Design the hand latch that pulls a power plug into a motor's socket and keeps it there. Datum is the pivot line; the plug comes in square to it, from the front.

The pivot is two 5 mm studs, pointing inward from cheeks that stand 40.3 mm apart; each stud is 3.4 mm long. They are riveted in after the latch is in place. The plug has a 4 mm stud on each side, ending just inside the cheeks. Opened 42 degrees, the latch must take these in 15 mm ahead of the pivot. Shut, it holds them 11 mm ahead, after passing a crest at about 10.3 mm.

A seal pushes the plug out with 65 N when latched and about 110 N at the crest. A thumb should manage both ways with some 20 N. Stops on the socket will be matched to your back edge. Between the cheeks stands the socket's mouth with its seal, 31 mm wide and 45 mm high, centred on the pivot line and ending 7 mm behind it; the latch must swing clear of both. Without a plug the latch hangs down freely. Outdoor-grade corrosion resistance; 3,000 a year.

Both plug studs must move together, so the latch is a stirrup: two side plates joined by a web, with a thumb tab on top. At this volume it is laser-cut from 1.5 mm stainless 304 and bent, the tab first and then the sides. It is 39.4 mm wide, so it turns freely between the cheeks. Inside, the sides stand 36.4 mm apart and the web lies 24 mm above the pivot, so both clear the socket's mouth and seal. The web's back edge comes closest: at 42 degrees open it is 23.2 mm above the pivot line, and the seal reaches 22.5.

Each side has a curved hook slot, 4.4 mm wide. Its track runs out to 15 mm from the pivot, 44 degrees below the seat, but the plate ends sooner: the mouth opens at 12.3 mm and 37 degrees. At 42 degrees open it lets the stud in under the hook's tip, with 0.4 mm to spare. The tip draws the stud in only from about 14 mm ahead, not from 15, so the plug must be pushed on by hand until it meets the seal, at about 12 mm, before the latch is closed. Closing draws the stud over the crest at 10.3 mm and lets it back to 11, and the seal's push then keeps the latch shut. Each hook carries about 55 N at the crest.

The tab ends 37 mm above the pivot, for leverage; 20 N at the thumb is an estimate to be tested. The pivot holes are 5.2 mm in a hub of 5.5 mm radius. Each side also has a 4.2 mm hole.

The model, in CadQuery:

```python
"""Latch lever. A stirrup with a thumb tab; z runs along its pivot."""

import math
import cadquery as cq

PIVOT_D = 5
LEVER_T, LEVER_BEND, LEVER_HALF = 1.5, 1.5, 19.7
LEVER_HUB_R, LEVER_WEB, LEVER_BACK, LEVER_FRONT = 5.5, 24, 8, 19
LEVER_CHIN = (15.5, -8.5)
LEVER_TAB, LEVER_TAB_TOP = 22, 37
LEVER_DETENT_AT, LEVER_DETENT_D = (10, 13), 4.2
HOOK_WIDTH = 4.4
HOOK_TRACK = [(11, 0), (10.3, -14), (15, -44)]  # radius and angle of seat, crest and the track's end, which lies outside the plate


def polar(r, degrees):
    return r * math.cos(math.radians(degrees)), r * math.sin(math.radians(degrees))


def hub_tangent(x, y, side):
    """Where the line from a point touches the hub; side is 1 or -1, anticlockwise or clockwise of the point."""
    angle = math.atan2(y, x) + side * math.acos(LEVER_HUB_R / math.hypot(x, y))
    return polar(LEVER_HUB_R, math.degrees(angle))


def band(points, width):
    """A cutter along the arc through three points, round at its start and straight at its end."""
    points = [cq.Vector(*p) for p in points]
    arc = cq.Edge.makeThreePointArc(*points)
    centre, r = arc.arcCenter(), arc.radius()
    near, far = (
        [centre + (p - centre) * ((r + offset) / r) for p in points]
        for offset in (-width / 2, width / 2)
    )
    return (
        cq.Workplane("XY")
        .moveTo(near[2].x, near[2].y)
        .threePointArc(near[1], near[0])
        .tangentArcPoint(far[0], relative=False)
        .threePointArc(far[1], far[2])
        .close()
        .extrude(LEVER_T)
    )


def lever_side():
    """A side plate of the shut latch, with the pivot at the origin, x toward the plug and y toward the web.

    Swung back, it lets the plug's stud in at the mouth; pushed shut, the hook draws the stud in and over its crest.
    """
    top = LEVER_WEB - LEVER_BEND
    plate = (
        cq.Workplane("XY")
        .moveTo(*hub_tangent(LEVER_BACK, top, 1))
        .threePointArc((-LEVER_HUB_R, 0), hub_tangent(*LEVER_CHIN, -1))
        .lineTo(*LEVER_CHIN)
        .lineTo(LEVER_FRONT, LEVER_CHIN[1] / 2)
        .lineTo(LEVER_FRONT, top)
        .lineTo(LEVER_BACK, top)
        .close()
        .extrude(LEVER_T)
        .cut(band([polar(*at) for at in HOOK_TRACK], HOOK_WIDTH))
    )
    plate = (
        plate.edges("|Z")
        .filter(lambda e: e.Center().x > 0 and e.Center().y < LEVER_CHIN[1] / 2 + 0.01)
        .fillet(0.8)
    )
    pivot = cq.Workplane("XY").circle((PIVOT_D + 0.2) / 2).extrude(LEVER_T)
    detent = cq.Workplane("XY").moveTo(*LEVER_DETENT_AT).circle(LEVER_DETENT_D / 2).extrude(LEVER_T)
    return plate.cut(pivot).cut(detent)


def web_block(inset):
    """The bent web's outside, or its inside when inset by the sheet's thickness."""
    low, high = LEVER_WEB - LEVER_BEND, LEVER_WEB + LEVER_T - inset
    half = LEVER_HALF - inset
    return (
        cq.Workplane("YZ", origin=(LEVER_BACK, 0, 0))
        .moveTo((low + high) / 2, 0)
        .rect(high - low, 2 * half)
        .extrude(LEVER_FRONT - LEVER_BACK)
        .edges("|X")
        .edges(">Y")
        .fillet(LEVER_BEND + LEVER_T - inset - 1e-4)
    )


t, bend = LEVER_T, LEVER_BEND
side = lever_side()
web = web_block(0).cut(web_block(t))

root = LEVER_FRONT + 1
tab = (
    cq.Workplane("XY")
    .moveTo(LEVER_FRONT, LEVER_WEB)
    .lineTo(root, LEVER_WEB)
    .radiusArc((root + bend + t, LEVER_WEB + bend + t), -(bend + t))
    .lineTo(root + bend + t, LEVER_TAB_TOP)
    .lineTo(root + bend, LEVER_TAB_TOP)
    .lineTo(root + bend, LEVER_WEB + t + bend)
    .radiusArc((root, LEVER_WEB + t), bend)
    .lineTo(LEVER_FRONT, LEVER_WEB + t)
    .close()
    .extrude(LEVER_TAB / 2, both=True)
    .edges("|X")
    .edges(">Y")
    .fillet(3)
)

result = (
    web.union(side.translate((0, 0, -LEVER_HALF)))
    .union(side.translate((0, 0, LEVER_HALF - t)))
    .union(tab)
)
```
